This cover closes a model servo's gearbox and mounts the servo. Millimetres from the centre of its lower face, x toward the output.

- Bay plate's top at 2.7, opening 41 × 20.5; four 4.5 holes on 49 × 10, with 2.8 slots open endwise.
- At x 10.2: shaft 5.98; bearing 6 × 10 × 3 from 10, loaded sideways with 110 N; O-ring 5.8 × 1 above it; horn from 15 up.
- Pins, 1.5: x −0.65, ending at 12.5; x −9.65, ending at 11.8.
- Gears: 17.1 across at x 10.2, 1.4 to 6.5; 14.7 at x −0.65, 6.8 to 9.8; at x −9.65, 15 to height 1.2, then 9.6 to 6.6 and 5.1 to 9.8.
- Output lug, 3.2 wide, 7.3 reach, 6.5 to 9.2 high: stop it 95° either side of +x against 0.61 N m.
- Four 1.7 thread-forming screws on 35 × 15 reach 5.9.
- Lower case's lips: 37.3 × 17.3 outside, 1 high.
- Label 12 × 16 on top. Splashes. 50,000 yearly.

Bearing, seal and both pins must line up with the case below, so a single mould core forms all their seats. The bore steps down from 9.98 mm for the bearing to 7.55 mm for the O-ring and 6.3 mm for the shaft. Core and parts therefore all go in from below. The gland squeezes the ring by 21%: a 0.785 mm gap on a 1 mm cord.

The material is glass-filled nylon, moulded and parted under the tabs. The room fits the lips with 0.03 mm play a side, since they position the upper bearing.

Two 3 mm blocks stop the lug. At a mean radius of 6.35 mm the torque is 96 N, on about 4.6 mm² of contact, or 21 MPa. The blocks start at radius 5.4, which clears the 14.7 mm gear by 0.28 mm, and run into the side wall for support. A small hole cores each one. The screws bite into corner posts.

The part in CadQuery (millimetres):

```python
"""Top cover, its lower face on z = 0. Z_ sizes are heights above the servo's underside, which lies Z_SEAM lower."""

import math
import cadquery as cq

LENGTH, WIDTH, HEIGHT, CORNER_R = 40, 20, 38.3, 1.0
Z_SEAM = 23.4
Z_LEDGE = 34.1
Z_ROOF = 37.1
DRAFT, EDGE_R, SEAM_BREAK = 0.5, 0.4, 0.15
LEAD_IN, FINE_LEAD_IN, INSIDE_R = 0.3, 0.15, 0.4
WALL = 1.25
ROOF_FOOT = (-19.2, 19.4, 18.6)  # from x, to x, width
ROOF_TOP = (-16.4, 19.1, 17.4)
ROOF_INSET = (0.6, WALL, WALL)  # of its hollow: at the slope, the far end and the sides
BOSS_D, BOSS_EDGE_R, RIBS, RIB_W, RIB_H, RIB_REACH = 11, 0.5, 6, 1.0, 1.0, 8.1
INNER_RIB_T, INNER_RIB_H = 0.85, 1.6
LABEL_X, LABEL_L, LABEL_W, LABEL_T, LABEL_R = -6.4, 12, 16, 0.15, 0.7
Z_TAB, TAB_T, TAB_SPAN, TAB_W, TAB_EDGE_R = 26.1, 2.2, 54.4, 18.6, 0.25
MOUNT_X, MOUNT_Y, MOUNT_D, MOUNT_SLOT = 49, 10, 4.5, 2.8
GUSSET_W, GUSSET_H, GUSSET_L = 1.2, 1.1, 6.7
SCREW_X, SCREW_Y = 17.5, 7.5
PILOT_D = 1.45
PILOT_DEPTH = 10.2
POST_R = 2.0
TOP_POST_R = 1.75
LIP_PLAY = 0.1
REGISTER_PLAY = 0.03  # of the top cover on its lips: it carries the upper bearing and the pins' ends
GLAND_D = 7.55
GLAND_H = 1.2
GLAND_MOUTH_D = 8.1
GLAND_RAMP = 0.4
SHAFT_HOLE_D = 6.3
HOBBED = (20, 0.4, 1, (1.75, 1.9), 0.045)
MOULDED = (25, 0.2, 0.92, (1.57, 1.6), 0.06)  # stub teeth, equally strong on pinion and wheel, contact ratio 1.2
STAGE_1 = (0.3, 10, 50, 1.0, HOBBED)  # 2.8 N, 36 MPa
STAGE_2 = (0.4, 9, 36, 1.2, MOULDED)  # 10 N, 73 MPa
STAGE_3 = (0.5, 8, 28, 3.0, MOULDED)  # 34 N, 79 MPa
STAGE_4 = (0.7, 8, 23, 5.1, MOULDED)  # 76 N, 76 MPa
OUT_X = 10.2
CENTRE_X = OUT_X - STAGE_4[0] * (STAGE_4[1] + STAGE_4[2]) / 2
MOTOR_X = CENTRE_X - STAGE_1[0] * (STAGE_1[1] + STAGE_1[2]) / 2
Z_DECK, DECK_T, GEAR_GAP, END_PLAY, TIP_PLAY, HOLE_SPARE = 22, 1.1, 0.2, 0.05, 0.15, 0.3
OUTPUT_END_PLAY = 0.1
Z_MOTOR = Z_DECK - DECK_T
Z_FIRST = Z_DECK + GEAR_GAP
Z_SECOND = Z_FIRST + STAGE_1[3] + GEAR_GAP
Z_OUTPUT = Z_SECOND + STAGE_2[3] + GEAR_GAP
Z_THIRD_WHEEL = Z_OUTPUT + STAGE_4[3] + GEAR_GAP + OUTPUT_END_PLAY
Z_GEARS_TOP = Z_THIRD_WHEEL + STAGE_3[3]
PIN_D, LONG_PIN, SHORT_PIN, PIN_BOSS_D = 1.5, 15, 10, 3.6  # pushed into sockets of their own size
Z_SHORT_PIN = 25.2
BEARING_OD = 10
BEARING_W = 3
SEAT_D = BEARING_OD - 0.02
Z_UPPER_BEARING = Z_GEARS_TOP + GEAR_GAP
Z_GLAND = Z_UPPER_BEARING + BEARING_W
TRAVEL = 95  # degrees to each side of neutral
LUG_W = 3.2
STOP_T, STOP_FROM, STOP_CORE_D, STOP_CORE_R = 3, 5.4, 1.2, 7.3
CORNERS = [(sx * SCREW_X, sy * SCREW_Y) for sx in (-1, 1) for sy in (-1, 1)]


def lean(height):
    """What a drafted face loses over that height."""
    return abs(height) * math.tan(math.radians(DRAFT))


def tip_radius(stage):
    """Of the stage's wheel."""
    module, _, wheel_teeth, _, (_, shift, addendum, *_) = stage
    return module * (wheel_teeth / 2 + addendum - shift)


def level(z, x=0):
    """A horizontal workplane at that height."""
    return cq.Workplane("XY", origin=(x, 0, z))


def cones(z, spots, r1, r2, height):
    way = cq.Vector(0, 0, math.copysign(1, height))
    return cq.Workplane("XY").newObject(
        [cq.Solid.makeCone(r1, r2, abs(height), cq.Vector(x, y, z), way) for x, y in spots]
    )


def peg(z, spots, d, height):
    """Drafted round bosses or holes, d across at z; a negative height points down."""
    return cones(z, spots, d / 2, d / 2 - lean(height), height)


def lead_in(z, spots, d, size=LEAD_IN):
    """Chamfers the mouths of holes that run up from z."""
    return cones(z, spots, d / 2 + size, d / 2 - size, 2 * size)


def rounded(length, width, radius):
    return cq.Sketch().rect(length, width).vertices().fillet(radius)


def room_outline(z, wall, post_r):
    """The inside of the walls, less the corner posts, with round inside corners."""
    x, y = LENGTH / 2 - wall, WIDTH / 2 - wall
    px, py = SCREW_X - post_r, SCREW_Y - post_r
    points = [
        (x, -py), (x, py), (px, py), (px, y), (-px, y), (-px, py),
        (-x, py), (-x, -py), (-px, -py), (-px, -y), (px, -y), (px, -py),
    ]
    face = cq.Face.makeFromWires(cq.Wire.makePolygon([cq.Vector(*p, z) for p in points], close=True))
    face = face.fillet2D(1.5 * INSIDE_R, [v for v in face.Vertices() if abs(v.X) > x - 0.01 or abs(v.Y) > y - 0.01])
    face = face.fillet2D(post_r, [v for v in face.Vertices() if abs(v.X) < px + 0.01 and abs(v.Y) < py + 0.01])
    return face.outerWire()


def drafted_room(z, wall, post_r, height):
    """That outline drawn up from z with draft, and rounded at its far end."""
    outlines = [room_outline(z + h, wall + lean(h), post_r + lean(h)) for h in (0, height)]
    return cq.Workplane(obj=cq.Solid.makeLoft(outlines, True)).faces(">Z").edges().fillet(INSIDE_R)


def roof_outline(z, sizes, inset=(0, 0, 0)):
    start, end, width = sizes[0] + inset[0], sizes[1] - inset[1], sizes[2] - 2 * inset[2]
    points = [(start, -width / 2), (end, -width / 2), (end, width / 2), (start, width / 2)]
    return cq.Wire.makePolygon([cq.Vector(*p, z) for p in points], close=True)


def gear_room(base):
    """The hollow of the top cover, less its corner posts."""
    z_step, z_ceiling = Z_LEDGE - WALL, Z_ROOF - WALL
    room = drafted_room(base + Z_SEAM, WALL + LIP_PLAY - REGISTER_PLAY, TOP_POST_R, z_step - Z_SEAM)
    outlines = [
        roof_outline(base + z_step - INSIDE_R, ROOF_FOOT, ROOF_INSET),
        roof_outline(base + z_ceiling, ROOF_TOP, ROOF_INSET),
    ]
    vault = cq.Workplane(obj=cq.Solid.makeLoft(outlines)).faces(">Z").edges().fillet(INSIDE_R)
    # The four corners of the case, each rounded about its screw
    posts = (
        level(base + z_ceiling)
        .rarray(2 * SCREW_X + WIDTH / 2, 2 * SCREW_Y + WIDTH / 2, 2, 2)
        .placeSketch(rounded(WIDTH / 2 + 2 * POST_R, WIDTH / 2 + 2 * POST_R, POST_R))
        .extrude(Z_TAB - z_ceiling, taper=DRAFT)
    )
    wheel = (
        level(base + Z_SEAM, OUT_X)
        .circle(tip_radius(STAGE_4) + TIP_PLAY)
        .extrude(Z_THIRD_WHEEL + HOLE_SPARE - Z_SEAM)
    )
    return room.union(vault.cut(posts)).union(wheel)


base = -Z_SEAM
ceiling, roof, gland = base + Z_ROOF - WALL, base + Z_ROOF, base + Z_GLAND

# Walls, ledge and bevelled roof
cover = (
    level(0)
    .placeSketch(rounded(LENGTH, WIDTH, CORNER_R))
    .extrude(Z_TAB - Z_SEAM)
    .faces("<Z").edges().chamfer(SEAM_BREAK)
)
upper_walls = (
    level(base + Z_TAB)
    .placeSketch(rounded(LENGTH, WIDTH, CORNER_R))
    .extrude(Z_LEDGE - Z_TAB, taper=DRAFT)
    .faces(">Z").edges().fillet(EDGE_R)
)
bevel = (
    cq.Workplane(obj=cq.Solid.makeLoft([roof_outline(base + Z_LEDGE, ROOF_FOOT), roof_outline(roof, ROOF_TOP)]))
    .edges("not <Z").fillet(EDGE_R)
)
cover = cover.union(upper_walls).union(bevel)

# Tabs with open holes, and a gusset on each
tab_outline = (
    rounded(TAB_SPAN, TAB_W, CORNER_R)
    .reset()
    .rarray(MOUNT_X, MOUNT_Y, 2, 2).circle(MOUNT_D / 2, mode="s")
    .reset()
    .rarray(TAB_SPAN, MOUNT_Y, 2, 2).rect(TAB_SPAN - MOUNT_X, MOUNT_SLOT, mode="s")
    .reset()
    .clean()
)
tabs = (
    level(base + Z_TAB)
    .placeSketch(tab_outline)
    .extrude(TAB_T, taper=DRAFT)
    .faces(">Z").edges().fillet(TAB_EDGE_R)
)
root, z_top = LENGTH / 2 - lean(Z_LEDGE - Z_TAB), Z_TAB + TAB_T
gussets = (
    cq.Workplane("XZ", origin=(0, 0, base))
    .polyline([
        (-root - GUSSET_L, z_top), (root + GUSSET_L, z_top),
        (root, z_top + GUSSET_H), (-root, z_top + GUSSET_H),
    ])
    .close()
    .extrude(GUSSET_W / 2, both=True)
)
cover = cover.union(tabs).union(gussets)

# Ribbed boss and the label's recess
boss = peg(roof, [(OUT_X, 0)], BOSS_D, HEIGHT - Z_ROOF).faces(">Z").edges().fillet(BOSS_EDGE_R)
cover = cover.union(boss)
rib = (
    cq.Workplane("XZ", origin=(OUT_X, 0, roof))
    .polyline([(BOSS_D / 2 - EDGE_R, 0), (RIB_REACH, 0), (BOSS_D / 2 - EDGE_R, RIB_H)])
    .close()
    .extrude(RIB_W / 2, both=True)
)
for i in range(RIBS):
    cover = cover.union(rib.rotate((OUT_X, 0, 0), (OUT_X, 0, 1), i * 360 / RIBS))
label = (
    level(roof, LABEL_X)
    .placeSketch(rounded(LABEL_L + 0.2, LABEL_W + 0.2, LABEL_R + 0.1))
    .extrude(-LABEL_T)
)
cover = cover.cut(label)

# Gear room, with the bearing's housing, two pin bosses and their ribs
cover = cover.cut(gear_room(base))
pins, z_bosses = [(CENTRE_X, 0), (MOTOR_X, 0)], Z_GEARS_TOP + 2 * END_PLAY
inner_ribs = (
    level(ceiling)
    .pushPoints([*pins, (OUT_X, 0)])
    .rect(INNER_RIB_T, ROOF_TOP[2] - WALL)
    .extrude(-INNER_RIB_H)
    .union(
        level(ceiling, (MOTOR_X + OUT_X) / 2)
        .rect(OUT_X - MOTOR_X, INNER_RIB_T)
        .extrude(-INNER_RIB_H)
    )
)
cover = (
    cover
    .union(peg(ceiling, [(OUT_X, 0)], BEARING_OD + 2 * WALL, Z_UPPER_BEARING - Z_ROOF + WALL))
    .union(peg(ceiling, pins, PIN_BOSS_D, z_bosses - Z_ROOF + WALL))
    .union(inner_ribs)
)

# Two cored blocks between housing and wall stop the output gear's lug
stop_h, stop_y = Z_THIRD_WHEEL - Z_ROOF + WALL, (LUG_W + STOP_T) / 2
stop = (
    level(ceiling, OUT_X)
    .moveTo((STOP_FROM + WIDTH / 2) / 2, stop_y).rect(WIDTH / 2 - STOP_FROM, STOP_T)
    .moveTo(STOP_CORE_R, stop_y).circle(STOP_CORE_D / 2)
    .extrude(stop_h)
    .rotate((OUT_X, 0, 0), (OUT_X, 0, 1), TRAVEL)
    .intersect(level(ceiling, OUT_X).rect(LENGTH, WIDTH - 2 * (WALL - LIP_PLAY)).extrude(stop_h))
)
cover = cover.union(stop).union(stop.mirror("XZ"))

# Bearing seat with its shoulder, seal gland with its ramp, pin sockets and the screws' pilot holes
cover = (
    cover
    .cut(level(base + Z_UPPER_BEARING, OUT_X).circle(SEAT_D / 2).extrude(BEARING_W))
    .cut(cones(gland, [(OUT_X, 0)], GLAND_MOUTH_D / 2, GLAND_D / 2, GLAND_RAMP))
    .cut(peg(gland + GLAND_RAMP, [(OUT_X, 0)], GLAND_D, GLAND_H - GLAND_RAMP))
    .cut(peg(gland, [(OUT_X, 0)], SHAFT_HOLE_D, HEIGHT - Z_GLAND))
    .cut(lead_in(base + Z_UPPER_BEARING, [(OUT_X, 0)], BEARING_OD))
)
for (x, _), z_end in zip(pins, (Z_MOTOR + LONG_PIN, Z_SHORT_PIN + SHORT_PIN)):
    cover = cover.cut(level(base + z_bosses, x).circle(PIN_D / 2).extrude(z_end + HOLE_SPARE - z_bosses))
cover = (
    cover
    .cut(lead_in(base + z_bosses, pins, PIN_D))
    .cut(peg(0, CORNERS, PILOT_D + lean(PILOT_DEPTH) / 2, PILOT_DEPTH))
    .cut(lead_in(0, CORNERS, PILOT_D, FINE_LEAD_IN))
)

result = cover
```
